This is the ground plate of a walking robot's left toe, which a servo swings up by 90 degrees. Take the middle of the toe's hinge axis as datum, with x to the robot's left.

The floor is 22 mm below the axis. Two brackets stand on the plate, with their feet 20 mm below the axis. They have M2 threads at these places:

- inner bracket: x = -27.85 and -32.55, at 5.5 and 34 mm ahead of the axis
- outer bracket: x = 27.85 and 32.55, at 5.5 and 40.5 mm ahead

The outer bracket's foot ends at x = 35.35. Behind the plate lies the sole, 122 mm wide with its middle at x = 11.5; its front edge is 2 mm behind the axis.

The whole robot, 30 N, may stand on any edge of the toe. The servo stalls at 1.85 N m. It walks on carpet, and nothing may catch there. One a year, plus a mirrored one.

Floor and bracket feet leave exactly 2 mm for the plate. I match the sole's 122 mm width and end the toe 46 mm ahead of the axis. The robot's weight on the tip then asks for 30 N x 46 mm = 1.4 N m, inside the servo's 1.85. That is three quarters of its stall torque, so it holds the tip for a stride only. For long it holds about a third, 0.62 N m, which is the robot's weight 20 mm ahead of the axis.

The brackets already tie front to rear, so the plate can be a frame with a 9 mm rim and one large window. The worst load is 30 N on the outer edge, 37 mm beyond the bracket's foot. If one rim, with its lower edges rounded, took it alone, the stress would be 30 x 37 / 5.9 mm³ = 188 MPa. That is too near the yield of ordinary 6061 sheet for a foot that lands hard, so I take 7075-T6, which yields at roughly twice as much.

The outline is cut flat. The front is a shallow arc with 26 mm corners, which keeps sharp points off the carpet. The screws are countersunk from below for the same reason. Square lower edges would catch the pile, so they are rounded by 0.5 mm, outside and round the window. Much more wouldn't fit: the nearest countersink begins 0.66 mm from the window. The rear edge starts 1 mm ahead of the axis, leaving 3 mm to the sole.

The part in build123d (millimetres):

```python
"""Left toe plate. The origin lies on the floor, 22 mm below the middle of the hinge axis; -y is ahead, z up."""

from functools import cache
from build123d import *

TOE_X = -0.5
CLEAR = {1.6: 1.8, 2: 2.2, 2.2: 2.4, 2.5: 2.7, 3: 3.2, 8: 8.4}
SUNK_HEAD = {2: 4.5, 2.5: 5.6}  # ISO 10642


class LegServo:
    near, far, width, height = 10.5, 30.5, 22, 35.5
    collar, collar_h, spline, spline_top, teeth, screw = 12, 1.5, 5.9, 5, 25, 3
    lug_top, lug_under, lug_width, lug_end, lug_hole = -8, -10.5, 18, 3.2, 3.4
    lug_x, lug_y = (14, -34), (-5, 5)  # standard servo lugs, 48 x 10
    case_screws, case_thread = [(x, y) for x in (7.5, -27.5) for y in (-8, 8)], 2
    cap = -12  # the case screws pass through base and middle, and hold in the cap from here on
    plate, boss, boss_d, land_d = 1.2, 4.5, 7.5, 5.4  # back plate
    bore, race, bearing_w, flange_d, flange = 4, 10, 4, 11.6, 0.8  # bearing MF104ZZ
    horn_face, cheek = 5.3, 1.5  # where the fork's cheek begins, and its thickness
    lead = 4  # the lead leaves so far above the case's bottom


class ToeServo(LegServo):
    near, far, width, height = 10, 30, 21, 33
    horn_face, cheek = 6, 2


def fork(servo):
    """Width between a fork's cheeks: the horn meets one, and the rear bearing's flange lies on the outside of the other."""
    return servo.horn_face + servo.height + servo.boss + servo.bearing_w - servo.flange - servo.cheek


SOLE_T = 2
SOLE_X, SOLE_W = 11, 122  # the plates' middle lies outside the ankle
TOE_GAP, TOE_L, TOE_FRONT_R, TOE_CORNER_R, TOE_HEEL_R, TOE_RIM, TOE_WINDOW_R = 1, 46, 140, 26, 5, 9, 3.5
TOE_PAD_SCREWS = (5.5, 10.2)
TOE_PAD_REAR, TOE_PAD_FRONT = -5.5, {"horn": -34, "bearing": -40.5}
TOE_EDGE_R = 0.5  # on the lower edges, which would else catch the carpet


def patch(u0, u1, v0, v1, r=0):
    """A rectangle by its edges."""
    with BuildSketch() as sketch:
        with Locations(((u0 + u1) / 2, (v0 + v1) / 2)):
            RectangleRounded(abs(u1 - u0), abs(v1 - v0), r) if r else Rectangle(abs(u1 - u0), abs(v1 - v0))
    return sketch.sketch


def facing(origin, z_dir, x_dir=None):
    return Plane(origin, x_dir=x_dir, z_dir=z_dir).location


TOE_FORK = fork(ToeServo) / 2
TOE_PLATE_X = SOLE_X - TOE_X


def toe_screws(kind):
    """Where the inner (horn) or outer (bearing) bracket is screwed to the left toe plate."""
    side = -1 if kind == "horn" else 1
    return [(side * (TOE_FORK + x), y) for x in TOE_PAD_SCREWS for y in (TOE_PAD_REAR, TOE_PAD_FRONT[kind])]


def toe_shape(inset, heel_r):
    with BuildSketch() as sketch:
        with Locations((TOE_PLATE_X, TOE_FRONT_R - TOE_L)):
            Circle(TOE_FRONT_R - inset)
        add(patch(TOE_PLATE_X - SOLE_W / 2 + inset, TOE_PLATE_X + SOLE_W / 2 - inset, -TOE_FRONT_R, -TOE_GAP - inset), mode=Mode.INTERSECT)
        fillet(sketch.vertices().group_by(Axis.Y)[0], TOE_CORNER_R - inset)
        fillet(sketch.vertices().group_by(Axis.Y)[-1], heel_r)
    return sketch.sketch


@cache
def make_left_toe_plate():
    with BuildPart() as part:
        with BuildSketch():
            add(toe_shape(0, TOE_HEEL_R))
            add(toe_shape(TOE_RIM, TOE_WINDOW_R), mode=Mode.SUBTRACT)
        extrude(amount=SOLE_T)
        fillet(part.edges().group_by(Axis.Z)[0], TOE_EDGE_R)
        with Locations(*[facing((x, y, 0), (0, 0, -1)) for x, y in toe_screws("horn") + toe_screws("bearing")]):
            CounterSinkHole(CLEAR[2] / 2, SUNK_HEAD[2] / 2, counter_sink_angle=90)
    return part.part


result = make_left_toe_plate()
```
